A soldering robot's vertical lead screw hangs in two ball bearings, pressed up against a web inside a bearing block. This part closes the block from below and keeps the bearings in.

Datum: screw axis, at the block's underside.
- Bearings: 13 mm outside, flush with the underside. Only the outer ring's face, from 11.4 to 13 mm diameter, may be touched.
- A nut, 9.2 mm over its corners, turns with the screw and reaches 2.5 mm below the underside.
- The block is 22 mm wide, ends 15 mm in front of the axis with corners rounded to 4 mm, and has M3 threads 10.5 mm in front of and behind the axis.
- A coupling 16 mm across turns 4 mm below the underside.
- Load: 200 N downward when the lift is blocked.
- 400 a year.

The part has to press on a narrow ring, let a nut spin inside it and stay within 4 mm of height. A flat plate does the last two, and the first with a shim, so it is laser cut from 1.5 mm stainless 304, with no bend.

Alone, the plate would touch the flush ring but not press on it. Each bearing may be up to 0.12 mm under its nominal width, so the two could leave 0.24 mm of end play. A shim ring, 11.4 mm inside and 12.9 mm outside, therefore goes between bearing and plate. At assembly the bearings are pushed up against the web and the depth from the block's underside to the outer ring is measured. Foil rings of 0.02, 0.05 and 0.1 mm are stacked to that depth plus 0.02 mm, so to 0.26 mm at most. The shim then stands about 0.02 mm proud of the block, and the screws press the plate on it.

The opening is 11.2 mm. That covers the whole face of the outer ring and leaves 1 mm round the nut's corners. With button-head M3 screws, 1.65 mm high, the stack is 3.15 mm and clears the coupling by 0.85 mm. Cap heads, 3 mm high, would touch it.

The plate is 22 × 30 mm, as wide as the block, with 3.4 mm holes at the two threads. Taken as a beam between the screws, 200 N gives about 660 N·mm at the opening. There 10.8 × 1.5 mm of metal is left, so the stress is about 160 MPa, under the yield of 304. The front corners are rounded to 4 mm.

The part in build123d (millimetres):

```python
"""Bearing retainer. Its origin is on the screw's axis at the plate's underside, 1.5 mm below the block's underside."""

from build123d import *

UP = (0, 0, 1)
DOWN = (0, 0, -1)
CLEAR = {2: 2.4, 2.5: 2.9, 3: 3.4, 4: 4.5, 5: 5.5}
BRACKET_T = 1.5
BLOCK_W = 22
BLOCK_NOSE, BLOCK_THROAT, RETAINER_SCREWS = 15, 11.2, [(0, -10.5), (0, 10.5)]


def at(point, way=UP, x=None):
    """The place at a point whose z axis points the given way."""
    return Plane(origin=Vector(point), x_dir=x, z_dir=way).location


def outline(*corners, mode=Mode.ADD):
    """A polygon in the open sketch; a third number rounds that corner."""
    if sum(a[0] * b[1] - b[0] * a[1] for a, b in zip(corners, corners[1:] + corners[:1])) < 0:
        corners = corners[::-1]
    shape = Face(Wire.make_polygon([c[:2] for c in corners]))
    for x, y, r in (c for c in corners if len(c) == 3):
        shape = shape.fillet_2d(r, [shape.vertices().sort_by_distance((x, y, 0))[0]])
    add(shape, mode=mode)


def boss(way, points, d, height, mode=Mode.ADD):
    with Locations(*[at(p, way) for p in points]):
        Cylinder(d / 2, height, align=(Align.CENTER, Align.CENTER, Align.MIN), mode=mode)


def holes(way, points, d, depth):
    """Holes into the face that looks the given way."""
    boss(-Vector(way), points, d, depth, Mode.SUBTRACT)


def bearing_outline(back):
    outline((-BLOCK_W / 2, -BLOCK_NOSE, 4), (BLOCK_W / 2, -BLOCK_NOSE, 4), (BLOCK_W / 2, back), (-BLOCK_W / 2, back))
    Circle(BLOCK_THROAT / 2, mode=Mode.SUBTRACT)


with BuildPart() as part:
    with BuildSketch():
        bearing_outline(BLOCK_NOSE)
    extrude(amount=BRACKET_T)  # flat; it presses on the bearing through a shim ring
    holes(DOWN, RETAINER_SCREWS, CLEAR[3], BRACKET_T)

result = part.part
```
